This part ties a wheelchair's seat support to its chassis. On each side, a 20 mm thick plate frame stands against the outer face of an aluminium side rail and must be removable.

Datum: the rail's lower outer edge, at the frame's middle. The rail is 25 wide with a 3 mm wall. The frame's flat inner face is flush with the rail's outer face. Its lower bar reaches from 25 below the datum to 5 above it. It has four M8 threads, 11 below the datum, at 25 and 75 to each side of the middle; the bolts come from inside, with 16 mm washers.

When the rider pushes up on both armrests, the frame brings 0.9 kN fore and aft, acting 355 above the bolts. Sitting adds 500 N downward. Nothing should show below the frame's bar. We build 40 of these a year.

The moment is 0.9 kN x 355 = 320 N m, shared by four bolts. The outer ones take 320,000 x 75 / 12,500 = 1.9 kN, or 2.1 with their share of the direct loads. In a 6 mm plate that is 2,100 / (8 x 6) = 44 MPa of bearing, so 6 mm of 6061-T6 is enough, and it welds to the rail.

A flat plate, laser-cut, needs no bend. It hangs from the rail's underside, outer face flush with the rail. It is 190 long, which leaves 20 beyond the outer bolts, and 25 high, to end level with the frame's lower edge. The lower corners are rounded to 10. The holes are 9.

The frame must lie flat across the joint, so the weld can't stand proud. I bevel the outer top edge by 4.5: the bead fills the bevel and is dressed flush. The washers' edges stay 3 below the rail on the inside.

The model, in FreeCAD:

```python
"""Loop bracket, drawn lying flat: Y is up and Z outboard.

The origin is on the rail's underside, 6 inboard of the datum. RAIL_TOP and BRACKET_BOLT_Z are heights above the floor.
"""

import FreeCAD as App
import Part
from FreeCAD import Vector

CLEAR = {3: 3.4, 4: 4.5, 5: 5.5, 6: 6.6, 8: 9, 10: 10.5, 12: 12.4}
TUBE_H = 45
RAIL_TOP = 188
BRACKET_T, BRACKET_H, BRACKET_L, BRACKET_BOLTS, BRACKET_BOLT_Z, WELD_BEVEL = 6, 25, 190, (-75, -25, 25, 75), 132, 4.5


bracket = Part.makeBox(BRACKET_L, BRACKET_H, BRACKET_T, Vector(-BRACKET_L / 2, -BRACKET_H, 0))
corners = [
    e for e in bracket.Edges
    if abs(e.CenterOfMass.y + BRACKET_H) < 0.01 and abs(e.CenterOfMass.z - BRACKET_T / 2) < 0.01
]
bracket = bracket.makeFillet(10, corners)

for x in BRACKET_BOLTS:
    bolt = Vector(x, BRACKET_BOLT_Z - (RAIL_TOP - TUBE_H), 0)
    bracket = bracket.cut(Part.makeCylinder(CLEAR[8] / 2, BRACKET_T, bolt))

weld_edge = [
    e for e in bracket.Edges
    if abs(e.CenterOfMass.y) < 0.01 and abs(e.CenterOfMass.z - BRACKET_T) < 0.01
]
bracket = bracket.makeChamfer(WELD_BEVEL, weld_edge)  # the weld is dressed flush for the frame

result = bracket
Part.show(result)
```
